Vapour condenses in a vacuum pump unless some outside air is let in, and this is the fixed half of the hand valve for that air, leading it from an aluminium knob into a 10 mm shaft in the pump's deck. The deck has a 40 mm seat with three M3 threads on a 31 mm circle, and a 16 mm recess, 1.5 mm deep, with an O-ring of 2 mm cord around the shaft. Measured up from the seat's face, the shut knob has its rim at 6.5 mm, a 20 mm bore to 18.5 mm, an M16 × 1 thread to 26 mm and a flat ceiling at 28.5 mm, and it takes in the air through a 2.5 mm hole in its side at 27.1 mm; an M3 screw through its skirt at 9.5 mm ends 7 mm from the axis and must stop the knob after two turns, and the setting must hold in spite of vibration, on 600 pumps a year.

This piece seals to the deck, carries the knob and limits its travel. All of that is round, so I turn it from 40 mm bar. Stainless 303 stands the damp air and is less likely to seize in the knob's aluminium thread than a second stainless part would be.

The nose ends at 28.5 mm, where the knob's ceiling meets it. An O-ring of 2 mm cord around it has 1.5 mm of height, so metal contact sets its squeeze. A 3 mm bore takes the air down.

The stop screw runs in a groove from 7.5 to 13 mm. Its upper edge starts at 11 mm, so it travels 2 mm, two turns of the thread. A second groove holds an O-ring that rubs in the knob's bore with 12% squeeze and keeps the setting.

The flange is 39 mm wide and 6 mm thick. Its screw heads are sunk 3 mm, flush with the top, because the knob turns only 0.5 mm above.

The model, in build123d:

```python
"""Ballast body."""

import math
from build123d import *

CLEAR = {3: 3.4, 4: 4.5, 5: 5.5, 6: 6.6, 8: 9}
RING_SET = 1.5
BALLAST_D, BALLAST_T, BALLAST_PCD, BALLAST_TURN, BALLAST_SINK_D = 39, 6, 31, 250, 6
KNOB_Z = 6.5
LAND_D = 20
KNOB_THREAD = 16
KNOB_PITCH = 1
KNOB_DEPTH = 22
JET_D = 3
KNOB_STOP, KNOB_TURNS = (0, 3), 2  # a screw in the skirt runs in a groove and ends the opening
DOWN = (Align.CENTER, Align.CENTER, Align.MAX)


def circle_of(pcd, count, start, at=(0, 0)):
    turns = [math.radians(start + 360 * k / count) for k in range(count)]
    return [(at[0] + pcd / 2 * math.cos(a), at[1] + pcd / 2 * math.sin(a)) for a in turns]


BALLAST_SCREWS = circle_of(BALLAST_PCD, 3, BALLAST_TURN)


def on(side, level, points):
    """Places on the face that looks toward side; points give the other two coordinates."""
    k = "XYZ".index(side[1])
    way = [(side[0] + "1" if i == k else 0) for i in range(3)]
    return [Plane((*p[:k], level, *p[k:]), z_dir=tuple(map(int, way))).location for p in points]


def holes(places, d, depth):
    with Locations(*places):
        Cylinder(d / 2, depth, align=DOWN, mode=Mode.SUBTRACT)


def turned(profile):
    """A solid of revolution about z from (diameter, z) corners; a third number rounds that corner."""
    with BuildPart() as piece:
        with BuildSketch(Plane.XZ):
            add(outline([(d / 2, *rest) for d, *rest in profile]))
        revolve(axis=Axis.Z)
    return piece.part


def outline(corners):
    """A polygon of (u, v) corners; a third number rounds that corner."""
    with BuildSketch() as shape:
        with BuildLine():
            Polyline(*[c[:2] for c in corners], close=True)
        make_face()
        for u, v, radius in (c for c in corners if len(c) == 3):
            fillet(shape.vertices().sort_by_distance((u, v, 0))[0], radius)
    return shape.sketch


BALLAST_HUB = [(9.3, KNOB_Z + KNOB_DEPTH), (9.3, KNOB_Z + KNOB_DEPTH - RING_SET), (14, KNOB_Z + KNOB_DEPTH - RING_SET), (14, 25.5),
               (KNOB_THREAD, 24.5), (KNOB_THREAD, 18), (LAND_D - 0.1, 18), (LAND_D - 0.1, BALLAST_T), (BALLAST_D - 1, BALLAST_T),
               (BALLAST_D, BALLAST_T - 0.5), (BALLAST_D, 0)]
BALLAST_GROOVES = [(13, KNOB_Z + KNOB_STOP[1] - 2, 3.5 + KNOB_TURNS * KNOB_PITCH), (16.5, 14.2, 2.7), (14.4, 18, 2)]


def ring_groove(d, z, width):
    add(turned([(d, z), (d + 8, z), (d + 8, z + width), (d, z + width)]), mode=Mode.SUBTRACT)


with BuildPart() as body:
    add(turned([(JET_D, KNOB_Z + KNOB_DEPTH), *BALLAST_HUB, (JET_D, 0)]))
    for sizes in BALLAST_GROOVES:
        ring_groove(*sizes)
    holes(on("+Z", BALLAST_T, BALLAST_SCREWS), CLEAR[3], BALLAST_T)
    holes(on("+Z", BALLAST_T, BALLAST_SCREWS), BALLAST_SINK_D, BALLAST_T / 2)

result = body.part
```
